A packing robot hangs from a roof. A flat metal cover closes an opening in the floor of its cast body and is taken down now and then to change a battery. This part seals that joint.

- Opening: 104 x 58 mm, corner radius 6.
- Round it, on the same centre, the casting has a rebate 116 x 70 mm, corner radius 11, 1.3 mm deep.
- The cover lies metal to metal on the casting outside the rebate. Its four M4 screws stand on 127 x 48 mm.
- Dust and splashing water outside (IP54); no pressure.
- The cover must close with light screws and seal again after being opened.
- 300 a year.

The rebate fixes the closed height at 1.3 mm, so the seal needs a material that gives way easily. I take 2 mm closed-cell foam. It is squeezed by 35%, follows the milled floor without much screw force, and doesn't soak up water as open foam would.

The outside is 115.4 x 69.4 mm, which leaves 0.3 mm a side for fitting it into the rebate. The rebate opens downward, so nothing holds a plain foam ring there while the cover is off: it can fall out, or slip and be pinched between cover and casting, and then the joint leaks. So I take the foam self-adhesive on one face, and the ring is stuck to the rebate's floor, which is wiped free of oil first. The face toward the cover is plain, so the cover comes away and leaves the ring in its place. The inside follows the 104 x 58 mm opening, so nothing hangs into the way of what passes through. That leaves an unbroken band 5.7 mm wide along the sides. The screws stand outside the rebate, so the band needs no holes that could leak.

It is a flat ring with rounded corners, cut in one stroke with a steel-rule die, which is cheap enough for 300 a year.

The part in CadQuery (millimetres):

```python
"""Service gasket."""

import cadquery as cq

FOAM = 2  # closed-cell; the face on z = 0 is self-adhesive and sticks to the rebate's floor
SERVICE_WINDOW = (104, 58, 6)
SERVICE_REBATE = (116, 70, 11)
thickness = FOAM

outline = (
    cq.Workplane("XY")
    .rect(SERVICE_REBATE[0] - 0.6, SERVICE_REBATE[1] - 0.6)
    .extrude(thickness)
    .edges("|Z")
    .fillet(SERVICE_REBATE[2])
)
window = (
    cq.Workplane("XY")
    .rect(SERVICE_WINDOW[0], SERVICE_WINDOW[1])
    .extrude(thickness)
    .edges("|Z")
    .fillet(SERVICE_WINDOW[2])
)

result = outline.cut(window)
```
